We need the front end of a drone's pod. It closes the pod, carries the camera gimbal and holds the airspeed probe. Measure from the centre of the gimbal plate's upper face, forward and up.

- **Pod:** its shell, 1.4 mm thick, ends 12 mm forward. The section there is 79 mm wide, from 5 to 67 mm up. The pod's underside is cut open from 19 mm aft, up to a height of 9 mm.
- **Gimbal plate:** 2 mm thick, with a 12 mm centre hole for the cable. Its M3 nuts are at 9 mm aft and 6 mm forward, 10 mm to each side. Keys come from above, through the hatch opening, which takes away the pod's top from 46 mm up and runs forward to the end of its shell.
- **Probe:** 4 mm tube on the centreline, 24 mm up, pointing forward and replaceable.
- **Hatch catch:** it pivots on an M3 screw on the spine, 25 mm forward. A 4 x 5 mm ball plunger sits 5.5 mm behind the pivot and a 2 mm pin 5.5 mm ahead.

The gimbal may weigh 0.6 kg, at 3.5 g. Expect rain. 100 a year.

The cap joins a curved shell, a flat gimbal seat, a probe socket and a catch. At 100 a year a mould with side cores would not pay, so I sinter it in PA12 and paint it.

The shell is 1.4 mm thick and runs 64 mm ahead of the joint. A 13 mm lap reaches back inside the pod, with 0.2 mm for glue.

The gimbal at 3.5 g pulls 0.6 x 9.81 x 3.5 = 21 N, about 5 N a screw. It hangs from a solid pedestal, 36 mm across and 11 mm thick. An 11.7 mm spigot centres the plate; at 3 mm long it passes right through the 2 mm plate and keeps the cable off the metal edge. The cable has a 9 mm bore. Above each screw a 7 mm way is kept open for head and key.

The last 14 mm of the nose is solid and grips the probe. A set screw from below, in an M3 insert, lets it be changed. An 18 mm boss under the spine holds the catch's insert, plunger and pin.

The model, in CadQuery:

```python
"""Nose cap. x points forward, y to the left and z up; the centre of the gimbal plate's upper face is at (518, 0, 124)."""

import math
import cadquery as cq

SIDES = (1, -1)  # left, right
GLUE = 0.1
M3_CLEAR = 3.4
POD_ROWS = [
    (-373, 27, 143, 197, 170, 2, 2), (-320, 38, 115, 205, 164, 2, 2.3), (-250, 54, 62, 214, 150, 2.1, 3), (-200, 65, 20, 221, 138, 2.1, 3.8),
    (-150, 72, -2, 227, 130, 2.1, 4.5), (-40, 78, -2, 238, 125, 2.2, 4.5), (90, 79, -2, 235, 125, 2.3, 4.5), (220, 78, -2, 230, 128, 2.5, 4.5),
    (305, 75, -2, 226, 132, 2.5, 4.5), (345, 72, 14, 223, 136, 2.5, 4.5), (400, 67, 72, 217, 148, 2.4, 4), (435, 62, 110, 212, 155, 2.3, 3.2),
    (480, 53, 123, 204, 157, 2.2, 2.8), (540, 36, 130, 188, 154, 2.1, 2.4), (575, 20, 137, 169, 151, 2, 2), (594, 5, 143, 153, 148, 2, 2)]
POD_TIP = POD_ROWS[-1][0]
POD_WALL, POD_DRAFT, LAP = 1.4, (3, 1.5), 13  # draft at the keel and at the spine
POD_ROOM = POD_WALL + GLUE
HATCH_X = (220, 530)
LATCH_X = (207, 543)
LATCH_SEAT = 0.8
LATCH_BOSS = 18
INSERT_PROUD = 0.3
BUTTON_T = 2
DETENT_R = 5.5
LATCH_PIN = (2, 6)
PLUNGER = (4, 5)
PITOT_Z = 148
PITOT_D = 4
PITOT_SCREW_X = 584
GIMBAL = (518, 0, 55)
YOKE_TOP = (39, 43)
PAN_SIZE = (42, 12)
MOUNT_T = 2
DAMPER_H = 10
PEDESTAL_D, PEDESTAL_H, PEDESTAL_SPIGOT, PEDESTAL_SCREWS = 36, 11, 12, [(x, s * 10) for x in (-9, 6) for s in SIDES]  # the screws are reached through the hatch
LOW_PLATE_Z = YOKE_TOP[1] + PAN_SIZE[1]
TOP_PLATE_Z = LOW_PLATE_Z + MOUNT_T + DAMPER_H
PEDESTAL_Z = GIMBAL[2] + TOP_PLATE_Z + MOUNT_T


def post(plane, d, z0, z1, points=((0, 0),)):
    return cq.Workplane(plane).workplane(offset=z0).pushPoints(list(points)).circle(d / 2).extrude(z1 - z0)


def steps(start, end, count):
    return [start + (end - start) * k / count for k in range(count + 1)]


def pod_row(x):
    """The row at x, on curves that pass through the given rows and never overshoot them."""
    rates = [[(v - u) / (b[0] - a[0]) for u, v in zip(a, b)] for a, b in zip(POD_ROWS, POD_ROWS[1:])]
    k = min(max(sum(row[0] <= x for row in POD_ROWS) - 1, 0), len(rates) - 1)
    slope = lambda i: [2 * p * q / (p + q) if p * q > 0 else 0 for p, q in zip(rates[max(i - 1, 0)], rates[min(i, len(rates) - 1)])]
    h = POD_ROWS[k + 1][0] - POD_ROWS[k][0]
    t = (x - POD_ROWS[k][0]) / h
    return [(1 + 2 * t) * (1 - t) ** 2 * a + t * (1 - t) ** 2 * h * p + t * t * (3 - 2 * t) * b + t * t * (t - 1) * h * q
            for a, b, p, q in zip(POD_ROWS[k], POD_ROWS[k + 1], slope(k), slope(k + 1))]


def pod_point(x, angle, inset=0):
    """On the left side, from the keel (-90) to the spine (90)."""
    if inset:
        here, nudge = pod_point(x, angle), math.copysign(0.01, -angle)
        around = (pod_point(x, angle + nudge) - here) * (1 / nudge)
        out = around.cross(pod_point(x + 0.01, angle) - here).normalized()
        flat = cq.Vector(0, out.y if abs(angle) < 90 else 0, out.z)
        return here - flat * (inset / flat.Length ** 2)
    _, half, keel, top, widest, above, below = pod_row(x)
    c, s, n = math.cos(math.radians(angle)), math.sin(math.radians(angle)), above if angle > 0 else below
    r = (abs(c) ** n + abs(s) ** n) ** (-1 / n)
    y = half * r * c
    return cq.Vector(x, y, widest + r * s * (top - widest if angle > 0 else widest - keel) - y * s * math.tan(math.radians(POD_DRAFT[angle > 0])))


def pod_side(x, inset=0, hand=1):
    side = [pod_point(x, angle, inset) for angle in steps(-90, 90, 16)]
    points = [cq.Vector(p.x, hand * max(p.y, 0), p.z) for p in side]
    keel, spine = (math.tan(math.radians(draft)) for draft in POD_DRAFT)
    tangents = [cq.Vector(0, hand, keel) * abs(points[1].y), cq.Vector(0, -hand, spine) * abs(points[-2].y)]
    return cq.Edge.makeSpline(points, tangents=tangents, parameters=list(range(len(points))), scale=False)


def pod_wire(x, inset=0):
    return cq.Wire.assembleEdges([pod_side(x, inset, hand) for hand in SIDES])


def pod_stations(start, end):
    """They run on past both ends, so that the surface is fair where it is cut."""
    pitch = 7
    start, end = start - 2 * pitch, min(end + 2 * pitch, max(end, POD_TIP - 14))
    return steps(start, end, round((end - start) / pitch))


def pod_body(start, end, inset=0):
    loft = cq.Solid.makeLoft([pod_wire(x, inset) for x in pod_stations(start, end)])
    stop = end if end < POD_TIP else end + 1
    span = cq.Workplane(origin=(start, -100, -10)).box(stop - start, 200, 260, centered=False)
    return cq.Workplane(obj=loft).intersect(span)


def latch_place():
    """On the spine, square to it; x points at the hatch."""
    x = LATCH_X[1]
    way = (pod_point(x - 0.5, 90) - pod_point(x + 0.5, 90)).normalized()
    return cq.Plane(origin=pod_point(x, 90), xDir=way, normal=cq.Vector(way.z, 0, -way.x))


def make_nose_cap():
    seam = HATCH_X[1]
    cap = (
        pod_body(seam, POD_TIP)
        .union(pod_body(seam - LAP, seam + 3, POD_ROOM + GLUE))
        .cut(pod_body(seam + 4, POD_TIP - 14, POD_WALL))
        .cut(pod_body(seam - LAP - 2, seam + 6, POD_ROOM + GLUE + POD_WALL))
    )

    pedestal = cq.Plane.named("XY", (GIMBAL[0], 0, PEDESTAL_Z))
    cap = (
        cap.union(post(pedestal, PEDESTAL_D, 0, PEDESTAL_H))
        .union(post(pedestal, PEDESTAL_SPIGOT - 0.3, -MOUNT_T - 1, 0))  # centres the plate, and shields the cable from its edge
        .cut(post(pedestal, PEDESTAL_SPIGOT - 3, -5, PEDESTAL_H + 1))
        .cut(post(pedestal, M3_CLEAR, 0, PEDESTAL_H, PEDESTAL_SCREWS))
        .cut(post(pedestal, 7, PEDESTAL_H, 80, PEDESTAL_SCREWS))
    )

    latch = latch_place()
    boss_top = LATCH_SEAT - INSERT_PROUD
    pin_top = LATCH_SEAT + BUTTON_T - 0.2
    cap = (
        cap.union(post(latch, LATCH_BOSS, -7, boss_top))
        .cut(post(latch, 4, LATCH_SEAT - 6.5, LATCH_SEAT))
        .cut(post(latch, PLUNGER[0] + GLUE, boss_top - PLUNGER[1], boss_top + 1, [(DETENT_R, 0)]))
        .cut(post(latch, LATCH_PIN[0] + GLUE, pin_top - LATCH_PIN[1], pin_top, [(-DETENT_R, 0)]))
    )

    pitot = cq.Plane.named("YZ", (0, 0, PITOT_Z))
    # the probe is changed by a set screw from below
    pitot_screw = cq.Plane(origin=(PITOT_SCREW_X, 0, PITOT_Z - PITOT_D / 2 - 5), xDir=(1, 0, 0), normal=(0, 0, -1))
    return (
        cap.cut(post(pitot, PITOT_D + 0.3, POD_TIP - 20, POD_TIP + 1))
        .cut(post(pitot_screw, 4, -4, 8))
        .cut(post(pitot_screw, M3_CLEAR, -6, 0))
    )


result = make_nose_cap()
```
